Steel plates on the tray floor make a pool robot sink wheels first. Each needs a cover that keeps pool water off it for good.

Datum: tray floor at z 0, x from the robot's middle.
- Plate: 6 thick, x 11 to 70, y ±84, less a notch up to x 41 within y ±23; corner radii 3, in the notch 4. Weight 0.4 kg; thickness varies a little. It must not rattle.
- Tray: ABS. A groove 0.6 deep follows the plate's outline, from 0.25 to 2.4 outside it.
- A 7 mm post for a 3.5 mm screw stands at x 56, y 0, through the plate, level with its top.
- Pressure at 2 m depth: 0.2 bar. 1 kg of wet debris lies on top.
- It takes room from the debris, so keep it low.
- Yearly need: 120,000.

Steel will not last in chlorinated water, even with a zinc coat, so it has to stay dry. The cover is ABS like the tray, and the two can be welded. Its rim, about 1.7 mm thick, goes into the floor's groove all round. A short boss inside meets the post and is welded too, so that the screw hole does not let water in. Flat ends would only touch the groove's bottom and the post, with nothing that melts first, and such a weld can leak. So rim and boss each end in a pointed ridge 0.5 mm high, all the way round, that melts away as the rim is seated. The rim's ridge has a section of 0.19 mm², and the gaps beside the rim in its groove, 0.2 mm wide on each side, have room for 0.24 mm².

The roof is 1.5 mm thick and its top lies at z 8, which costs the tray little room. It clears the plate by 0.5 mm, so a thick plate cannot hold the rim out of its groove. Eight small pips fill that gap. They melt down in welding until the rim is seated, and then hold the plate still. Pips of 0.5 mm would end at z 6, and a plate 0.3 mm under its 6 mm would lie 0.3 mm loose and rattle. So they are 0.9 mm high and reach down to z 5.6, which leaves no play over any plate down to 5.6 mm thick.

The pips also help against depth. 0.2 bar on some 8,500 mm² is 170 N, far too much for a free 1.5 mm roof, but it can rest on the steel.

The model, in CadQuery:

```python
"""Ballast cover. Welded to the floor all round, and to the post under its screw, it keeps the steel dry."""

import math
import cadquery as cq

LEAST_DRAFT = 0.6  # degrees, on the boss's side
SMALL, MEDIUM, LARGE = 2.9, 3.5, 4.2  # thread-forming screws
CLEAR = {SMALL: 3.2, MEDIUM: 3.9, LARGE: 4.6}
BOSS = {SMALL: 6, MEDIUM: 7, LARGE: 8.4}
BALLAST_X = (11, 70)
BALLAST_Y = 84
BALLAST_T = 6
BALLAST_NOTCH = (41, 23)
BALLAST_SCREW_X = 56
BALLAST_GROOVE = 0.6  # in the floor: the cover's rim is welded into it
BALLAST_RELIEF, BALLAST_PIP, BALLAST_PIP_PITCH = 0.5, 1, 20  # the cover's roof clears the thickest plate, and bears on it with pips that melt down in welding
BALLAST_PIP_L = 0.9  # longer than the relief, so that the pips reach a thin plate too
BALLAST_RIDGE, BALLAST_RIDGE_TIP = 0.5, 0.1  # height and tip width of the ridges under rim and boss, which melt first in welding


def slope(degrees):
    return math.tan(math.radians(degrees))


def blend(*outlines):
    return cq.Workplane("XY").placeSketch(*outlines).loft(ruled=True)


def ballast_corners(grow):
    """x and y; the notch leaves room for a roller's pocket, which rises from the tray's floor."""
    (x0, x1), (nx, ny) = BALLAST_X, BALLAST_NOTCH
    half = [(x1 + grow, BALLAST_Y + grow), (x0 - grow, BALLAST_Y + grow), (x0 - grow, ny - grow), (nx - grow, ny - grow)]
    return half + [(x, -y) for x, y in half[::-1]]


def ballast_outline(grow, z):
    corners = ballast_corners(grow)
    plan = (
        cq.Sketch()
        .polygon(corners + corners[:1])
        .vertices("not (<X or >X)")  # the notch's inner corners
        .fillet(4 - grow)
        .reset()
        .vertices("<X or >X")
        .fillet(3 + grow)
        .reset()
    )
    return plan.moved(cq.Location(cq.Vector(0, 0, z)))


cover = blend(ballast_outline(2.2, -BALLAST_GROOVE), ballast_outline(2, BALLAST_T + 2))
cover = cover.cut(blend(ballast_outline(0.45, -BALLAST_GROOVE), ballast_outline(0.3, BALLAST_T + BALLAST_RELIEF)))

# the screw boss, from its tip to its root
cover = cover.union(
    cq.Workplane("XY", origin=(BALLAST_SCREW_X, 0, BALLAST_T))
    .circle(BOSS[MEDIUM] / 2)
    .extrude(BALLAST_RELIEF, taper=-LEAST_DRAFT)
)

tip, root = BALLAST_RIDGE_TIP / 2, BALLAST_RIDGE_TIP / 2 + BALLAST_RIDGE * slope(30)  # half the ridges' width
middle, low = (0.45 + 2.2) / 2, -BALLAST_GROOVE - BALLAST_RIDGE
rim_ridge = blend(ballast_outline(middle + tip, low), ballast_outline(middle + root, -BALLAST_GROOVE)).cut(
    blend(ballast_outline(middle - tip, low), ballast_outline(middle - root, -BALLAST_GROOVE))
)
cover = cover.union(rim_ridge)  # under the rim

ring = (BOSS[MEDIUM] + CLEAR[MEDIUM]) / 2
boss_ridge = (
    cq.Workplane("XZ", origin=(BALLAST_SCREW_X, 0, BALLAST_T))
    .polyline([
        (ring / 2 - root, 0),
        (ring / 2 - tip, -BALLAST_RIDGE),
        (ring / 2 + tip, -BALLAST_RIDGE),
        (ring / 2 + root, 0),
    ])
    .close()
    .revolve(360, (0, 0, 0), (0, 1, 0))
)
cover = cover.union(boss_ridge)  # under the boss, round the screw hole

for way in (-1, 1):
    pips = (
        cq.Workplane("XY", origin=(sum(BALLAST_X) / 2, way * (BALLAST_Y + BALLAST_NOTCH[1]) / 2, BALLAST_T + BALLAST_RELIEF - BALLAST_PIP_L))
        .rarray(BALLAST_PIP_PITCH, BALLAST_PIP_PITCH, 2, 2)
        .circle(BALLAST_PIP / 2)
        .extrude(BALLAST_PIP_L, taper=-30)
    )
    cover = cover.union(pips)

cover = cover.faces(">Z").workplane(origin=(BALLAST_SCREW_X, 0, BALLAST_T + 2)).hole(CLEAR[MEDIUM])
cover = (
    cover.faces(">Z")
    .workplane(origin=(0, 0, BALLAST_T + 2))
    .pushPoints([(x, way * (BALLAST_Y - 7)) for x in (BALLAST_X[0] + 7, BALLAST_X[1] - 7) for way in (-1, 1)])
    .circle(3)
    .cutBlind(-0.2)
)

result = cover
```
